The rear end of an air cylinder swings on a pin that stands out from one side of an aluminium bracket. There is no support at the far end.

Distances are from the front face of the bracket's boss.
- Boss: a 12 mm through bore. Its rear face, at −32, is a flat seat of 22 mm diameter, open to a tool from behind.
- Cylinder end: 63 mm wide with a 10 mm bore. Its middle must lie at 33.7, and the bore's mouth on the bracket's side is countersunk by 1 mm.
- The cylinder must not rub on the bracket and must slide off forwards for service.
- Load: 1,178 N across the pin at 33.7, reversing with every stroke. Swing: about 2.5 degrees.
- The pin itself must neither turn nor creep out.
- 300 a year, used indoors.

This is a cantilever, so bending governs. Where the 10 mm journal leaves its collar, 1,178 N × 31.7 mm = 37 Nm gives 386 MPa. Plain 304 would yield; 17-4PH aged to H1025 stands about 1,000 MPa. A 1 mm fillet eases that corner and fits into the cylinder's countersink.

That covers a single push, but the load reverses, so fatigue sets the pin's life. Even with the fillet the corner raises the stress about 1.6 times, to some 620 MPa, and a turned surface of this steel endures only about 450 MPa without limit. The pin as drawn will therefore crack in time: the usual estimate, a straight line on log scales from 860 MPa at 1,000 cycles to 450 MPa at a million, gives some 30,000 openings of the valve at full load. The service instructions must call for a new pin every 10,000 openings, a third of that.

The root is thicker: an 11.96 mm shank in the 12 mm bore. An M6 thread in its end takes a screw and washer from behind, which pull the 15 mm collar hard against the boss. The shank is 31.5 mm long, 0.5 mm short of the rear seat, so the screw clamps the boss and not the pin's own end.

The collar is 2 mm thick and keeps the cylinder off the bracket. In front, an 8 mm groove for a snap-on clip starts at 65.4, which leaves 0.4 mm of end play. A centre hole in the tip supports the long, slim pin during turning.

The part in build123d (millimetres):

```python
"""Tail pin."""

from math import radians, tan
from build123d import *

PITCH = {3: 0.5, 4: 0.7, 5: 0.8, 6: 1, 8: 1.25, 10: 1.5, 12: 1.5}  # M12 is fine
DOWN = (Align.CENTER, Align.CENTER, Align.MAX)
CUT = Mode.SUBTRACT
CYLINDER_R = 31.5
TAIL_D, TAIL_SHANK_D, TAIL_SHANK_L, TAIL_COLLAR, TAIL_FILLET, PIN_END = 10, 12, 31.5, 2, 1, 4
TAIL_THREAD = 11
CENTRE_HOLE = 2.5  # in the tail pin, for the tailstock


def turned(*points):
    with BuildPart() as body:
        with BuildSketch(Plane.XZ):
            Polygon(*points, align=None)
        revolve(axis=Axis.Z)
    return body.part


def drilled(d, depth):
    """A blind hole below z = 0 that ends in a 140 degree point."""
    return turned((0, 0), (d / 2, 0), (d / 2, -depth), (0, -depth - d / 2 * tan(radians(20))))


def tapped(d, depth):
    with BuildPart() as hole:
        Cylinder(d / 2, depth, align=DOWN)
        add(drilled(d - PITCH[d], depth + 2 * PITCH[d]))
    return hole.part


def clipped_end(d, z, groove, width):
    """Half section of a running pin's end, with a DIN 6799 groove at z."""
    r = (d - 0.05) / 2
    return [(r, z), (groove / 2, z), (groove / 2, z + width), (r, z + width), (r, z + PIN_END - 0.5), (r - 0.5, z + PIN_END), (0, z + PIN_END)]


r, (*end, (_, tip)) = (TAIL_SHANK_D - 0.04) / 2, clipped_end(TAIL_D, TAIL_COLLAR + 2 * CYLINDER_R + 0.4, 8, 1.1)
with BuildPart() as pin:
    add(turned((0, -TAIL_SHANK_L), (r - 0.5, -TAIL_SHANK_L), (r, 1.5 - TAIL_SHANK_L), (r, 0), (7.5, 0), (7.5, TAIL_COLLAR),
               (end[0][0], TAIL_COLLAR), *end, (CENTRE_HOLE * tan(radians(30)), tip), (0, tip - CENTRE_HOLE)))
    fillet(pin.edges().filter_by(GeomType.CIRCLE).sort_by_distance((0, 0, TAIL_COLLAR))[0], TAIL_FILLET)
    with Locations((0, 0, -TAIL_SHANK_L)):
        add(tapped(6, TAIL_THREAD), rotation=(180, 0, 0), mode=CUT)

result = pin.part
```
